- Second shaft of a small spur train, used alike in a robot's two wheel drives and two mop drives: 800,000 a year.
- Datum: the gear's axis, with z = 0 at one end.
- Turns freely on a fixed steel pin of 2 mm, between walls at z = −0.3 and 10.3.
- Driven by an acetal pinion: module 0.5, 13 teeth, profile shift +0.3, 12 mm away, z = 0 to 4.7.
- Drives an acetal gear: module 0.6, 37 teeth, profile shift −0.3, 15 mm away, z = 5 to 10.
- That gear's smaller ring, 5.5 mm in radius, turns beside this part at z = 0 to 5.
- Torque: 15 N mm steady, 39 N mm at peak; up to 2,400 rpm, both ways.
- Dry, greased case; it must run quietly.

Centre distances and mating teeth settle both rings. At 12 mm and module 0.5 the driven ring has 2 x 12 / 0.5 − 13 = 35 teeth; at 15 mm and module 0.6 the driving ring has 13. The first is shifted by −0.3 to suit its pinion. The second is shifted by +0.3, which also keeps its 13 teeth from being undercut.

Both are one PA6 moulding, since PA6 runs quietly and wears well against acetal. The large ring is 4.2 mm wide, and its 9.1 mm tip radius clears the neighbour's small ring by 0.4 mm. The pinion fills the rest of the 10 mm length.

At peak its teeth carry 39 / 3.9 = 10 N, about 10 / (5 x 0.6 x 0.3) = 11 MPa, so strength isn't the limit. Even shrinkage matters more: a recess leaves a 2 mm web between rim and hub. The 2.12 mm bore runs freely on the pin.

The part in CadQuery (millimetres):

```python
"""First gear."""

import math
import cadquery as cq

WHEEL_STAGES = ((0.5, 13, 35), (0.6, 13, 37), (0.7, 13, 39), (0.8, 13, 35))
SHIFT, BACKLASH, GEAR_H, GEAR_PIN = 0.3, 0.16, 10, 2


def gear_outline(module, teeth, shift, level):
    """Involute teeth of 20 degrees, the first along +x."""
    pitch, pressure = module * teeth / 2, math.radians(20)
    base, tip, root = pitch * math.cos(pressure), pitch + module * (1 + shift), pitch - module * (1.25 - shift)

    def involute(a):
        return math.tan(a) - a

    def half(r):
        thickness = (math.pi / 2 + 2 * shift * math.tan(pressure) - BACKLASH / 2) / teeth
        return thickness + involute(pressure) - involute(math.acos(min(base / r, 1)))

    def at(r, a):
        return r * math.cos(a), r * math.sin(a)

    low = max(base, root)
    middle = low + 0.4 * (tip - low)
    step = math.tau / teeth
    outline = cq.Workplane("XY", origin=(0, 0, level)).moveTo(*at(low, -half(low)))
    for k in range(teeth):
        mid = k * step
        outline = (
            outline
            .threePointArc(at(middle, mid - half(middle)), at(tip, mid - half(tip)))
            .lineTo(*at(tip, mid + half(tip)))
            .threePointArc(at(middle, mid + half(middle)), at(low, mid + half(low)))
            .threePointArc(at(root - 0.05 * module, mid + step / 2), at(low, mid + step - half(low)))
        )
    return outline.close()


def rim_radius(stage):
    """The inside of a moulded gear's rim."""
    return stage[0] * (stage[2] / 2 - 1.25 - SHIFT) - 1.6


LOW_FACE = (0, 4.2)


def compound_gear(driven, driving, face):
    """The wheel of one stage with the pinion of the next."""
    free, joined = face
    wheel = gear_outline(driven[0], driven[2], -SHIFT, free).extrude(joined - free)
    pinion = gear_outline(driving[0], driving[1], SHIFT, joined).extrude(GEAR_H - joined)
    recess = (
        cq.Workplane("XY", origin=(0, 0, free))
        .circle(rim_radius(driven))
        .circle(5.6 / 2)
        .extrude(joined - 2 - free)
    )
    return (
        wheel.union(pinion)
        .cut(recess)
        .faces(">Z")
        .workplane(origin=(0, 0, GEAR_H))
        .hole(GEAR_PIN + 0.12)
    )


result = compound_gear(*WHEEL_STAGES[0:2], LOW_FACE)
```
